- Fixed axle on which the rotor of a small gear motor turns at 500 rpm, either way.
- Datum: upper face of the can's floor. The floor is 0.91 mm thick with a 1.98 mm hole; nothing may stand out below it.
- A thrust washer, 2.2 × 5 × 0.3 mm, lies under the rotor with its underside 0.5 mm above the datum.
- Rotor bore: 2.11 mm.
- Cover: 2.03 mm hole, from 36.0 to 37.2 mm up. During closing, three gear pins stand as high as 38.0 mm, and this axle must enter the cover before them.
- A bracket closes the space at 38.6 mm.
- Side load from the rotor's pinion: 8 N in a jam, 23.4 mm up.
- Greased once for life. 50,000 a year.

A running surface greased only once has to be hard and smooth, so this is 100Cr6 bearing steel, hardened to 60 HRC and ground to 2.00 mm. That diameter presses into the 1.98 mm floor hole and runs free in the rotor.

Bending is small: 8 × 23.4 × 13.2 / 36.6 = 68 N mm, or about 86 MPa.

A collar, 4 mm across and 0.5 mm thick, sits 0.91 mm from the lower end. It stops the press stroke with the end flush under the floor, and it holds the thrust washer at its height. Upsetting the collar from wire saves turning the whole length down from 4 mm bar.

The length is 39.2 mm, so the tip stands 38.29 mm above the floor. That is 0.3 mm above the gear pins, so it leads the cover on, and 0.3 mm below the bracket. Both ends have 0.15 mm chamfers.

CAD program (CadQuery, mm):

```python
"""Spindle. Its collar is shut in between the can's floor and the rotor; its tip meets the cover before the gear pins do.
z = 0 is its lower end, 0.91 mm below the upper face of the can's floor."""

import cadquery as cq

SHEET = 0.91
COLLAR_D = 4
COLLAR_T = 0.5
PIN_D = 2
SPINDLE_L = 39.2
PIN_LEAD = 0.15


def pin(d, length, lead):
    return cq.Workplane("XY").circle(d / 2).extrude(length).faces("<Z or >Z").edges().chamfer(lead)


collar = cq.Workplane("XY", origin=(0, 0, SHEET)).circle(COLLAR_D / 2).extrude(COLLAR_T)

spindle = pin(PIN_D, SPINDLE_L, PIN_LEAD).union(collar)

result = spindle
```
